Where a robot's neck turns 60° each way in the floor of a dished collar, this part hides the hole's edge and keeps crumbs and dust from falling in. The collar's floor is 2.5 mm thick, flat out to a radius of 57 mm, with a 71.4 mm hole; the neck is 62.8 mm across at its lower end, which hangs 2 mm above the floor's top, and widens evenly to 64 mm over the next 50 mm. For service the collar slides 18 mm up the neck and takes the part along, it is otherwise only wiped, and 1,000 are needed a year.

Dirt that gathers in a dish runs to the lowest gap, so the gap has to be lifted off the floor. The ring rises 8 mm to an inner lip with a 67 mm bore. The neck's end hangs 6 mm below that lip, so dust would have to pass down a narrow gap beside the neck.

The running gap is 2.0 mm. When the collar is slid up 18 mm the neck is wider there, and 1.8 mm is left.

Below the lip a 2 mm sleeve reaches down through the collar's floor. With about 0.2 mm of play to each side it centres the ring in the hole. Outside, the ring curves down to a flat foot, 4 mm wide, out to the 55 mm radius. Double-sided tape holds it there.

It carries no load, so it is a thin ABS moulding in dark grey, gated at its rim.

The model, in FreeCAD:

```python
"""Neck ring."""

import math

import FreeCAD as App
import Part
from FreeCAD import Vector

THIN_WALL = 2.5
ROOT_R = 1
NECK_D, NECK_GAP, RING_R, RING_H = 64, 1.5, 55, 8

r = NECK_D / 2 + NECK_GAP


def radius_arc(start, end, radius):
    """Short arc in the XZ plane, bulging left of start-end for a positive radius."""
    chord = end - start
    sagitta = abs(radius) - math.sqrt(radius**2 - (chord.Length / 2) ** 2)
    side = Vector(-chord.z, 0, chord.x).normalize()
    middle = (start + end) * 0.5 + side * math.copysign(sagitta, radius)
    return Part.Arc(start, middle, end).toShape()


top_outer = Vector(r + 5, 0, RING_H)
neck_bottom = Vector(r + 2, 0, -THIN_WALL)
root = Vector(r + 2.15, 0, RING_H - 2)
under_outer = Vector(r + 5, 0, RING_H - 2)
rim_inner = Vector(RING_R - 4, 0, 0)
rim_top = Vector(RING_R - 0.05, 0, 1)

# Root fillet between the neck wall and the underside of the ring
down = (neck_bottom - root).normalize()
out = Vector(1, 0, 0)
setback = ROOT_R / math.tan(down.getAngle(out) / 2)
fillet_start = root + down * setback
fillet_end = root + out * setback
center = fillet_end - Vector(0, 0, ROOT_R)
fillet_middle = center + (root - center).normalize() * ROOT_R

neck = Part.makePolygon([
    top_outer,
    Vector(r, 0, RING_H),
    Vector(r + 0.15, 0, -THIN_WALL),
    neck_bottom,
    fillet_start,
])
rim = Part.makePolygon([rim_inner, Vector(RING_R, 0, 0), rim_top])

section = Part.Wire(
    neck.Edges
    + [
        Part.Arc(fillet_start, fillet_middle, fillet_end).toShape(),
        Part.LineSegment(fillet_end, under_outer).toShape(),
        radius_arc(under_outer, rim_inner, 24),
    ]
    + rim.Edges
    + [radius_arc(rim_top, top_outer, -26)]
)
neck_ring = Part.Face(section).revolve(Vector(0, 0, 0), Vector(0, 0, 1), 360)

result = neck_ring
Part.show(result)
```
